- Carries the bearings of a small belt-driven shaft on the back of a strain wave reducer, and keeps the reducer's grease off the belt.
- Datum: the reducer's back face, 63 mm across. It has a pilot 36 mm across and 2 mm high, and four M4 threads on a 54 mm circle.
- On the shaft: two 608 bearings (22 mm outside) from 2 to 16 mm, and a 12 × 19 × 3 mm seal from 17 to 20 mm.
- The pulley turns round the bearings: its cup is 30 mm across, from 11 to 20.5 mm. Its toothed rim also starts at 11 mm.
- Load: allow 150 N of belt pull, 17.5 mm from the datum, at up to 2,250 rpm.
- 200 a year.

The belt pulls 17.5 mm out, so the bearings should reach as far under the pulley as they can. A slim nose carries them into its cup. At 28 mm outside it clears the cup by 1 mm and leaves a 3 mm wall round the bearings. The outer bearing then carries 150 × 12 / 7 = 257 N.

The foot is 62 mm across and 5 mm thick. The screw heads on it end at 9 mm, 2 mm short of the rim.

Grease has two ways out. The seal sits in the nose, beyond a 1 mm lip that also stops the bearings. Under the foot, a groove 1.2 mm deep holds an O-ring of 42 × 1.5 mm, between pilot and screws.

The flange is turned from 7075. Pilot and bearing bore are cut in the same chucking, which keeps the shaft true to the reducer.

The model, in CadQuery:

```python
"""Input flange. The reducer's back face lies at z = 59, and z rises toward the pulley."""

import cadquery as cq

GRIP = 0.02  # interference of press fits; the 22 mm bearings get half of it
LEAD = 0.5  # lead-in chamfers, and those on cut edges that a hand meets
SQUEEZE = 0.8  # the share of its thickness that an O-ring or a gasket keeps
CLEAR = {4: 4.5}

WAVE_BODY_D = 63
WAVE_INPUT = 12
WAVE_BACK, WAVE_PILOT_D = 10, 36  # the reducer's back face, from the seat of its flange, and the pilot's diameter
BEARINGS = {"mitre": (8, 22, 7)}
SEALS = {"stub": (12, 19, 3)}
O_RINGS = {"Stub": (42, 1.5)}  # bore and cord
FACE_GROOVE_W = 2.1  # for the 1.5 mm O-rings
WAVE_SEAT = 49
STUB_SEAT = WAVE_SEAT + WAVE_INPUT
STUB_LIP = STUB_SEAT + 2 * BEARINGS["mitre"][2]
STUB_SEAL_AT, INPUT_FACE, INPUT_T, INPUT_NOSE_D = STUB_LIP + 1, WAVE_SEAT + WAVE_BACK, 5, 28
INPUT_END = STUB_SEAL_AT + SEALS["stub"][2]

body_r = (WAVE_BODY_D - 1) / 2
nose_r = INPUT_NOSE_D / 2
pilot_r = WAVE_PILOT_D / 2
bearing_r = (BEARINGS["mitre"][1] - GRIP / 2) / 2
lip_r = 17 / 2
seal_r = SEALS["stub"][1] / 2
shoulder = INPUT_FACE + INPUT_T

outside = [
    (body_r - LEAD, INPUT_FACE),
    (body_r, INPUT_FACE + LEAD),
    (body_r, shoulder - LEAD),
    (body_r - LEAD, shoulder),
    (nose_r, shoulder),
    (nose_r, INPUT_END - LEAD),
    (nose_r - LEAD, INPUT_END),
]
# from the nose back down; the two chamfers of the lip meet in its middle
bore = [
    (seal_r + LEAD, INPUT_END),
    (seal_r, INPUT_END - LEAD),
    (seal_r, STUB_SEAL_AT),
    (lip_r + LEAD, STUB_SEAL_AT),
    (lip_r, STUB_LIP + LEAD),
    (lip_r + LEAD, STUB_LIP),
    (bearing_r, STUB_LIP),
    (bearing_r, STUB_SEAT + LEAD),
    (bearing_r + LEAD, STUB_SEAT),
    (pilot_r, STUB_SEAT),
    (pilot_r, INPUT_FACE + LEAD),
    (pilot_r + LEAD, INPUT_FACE),
]
flange = cq.Workplane("XZ").polyline(outside + bore).close().revolve(360, (0, 0, 0), (0, 1, 0))

# For a small O-ring, in the face that looks down
inside, cord = O_RINGS["Stub"]
flange = (
    flange.faces("<Z")
    .workplane(origin=(0, 0, INPUT_FACE))
    .circle((inside + cord + FACE_GROOVE_W) / 2)
    .circle((inside + cord - FACE_GROOVE_W) / 2)
    .cutBlind(-SQUEEZE * cord)
)

# Screws into the reducer's back
flange = (
    flange.faces("<Z")
    .workplane(origin=(0, 0, INPUT_FACE))
    .polarArray(54 / 2, 45, 360, 4)
    .hole(CLEAR[4])
)

result = flange
```
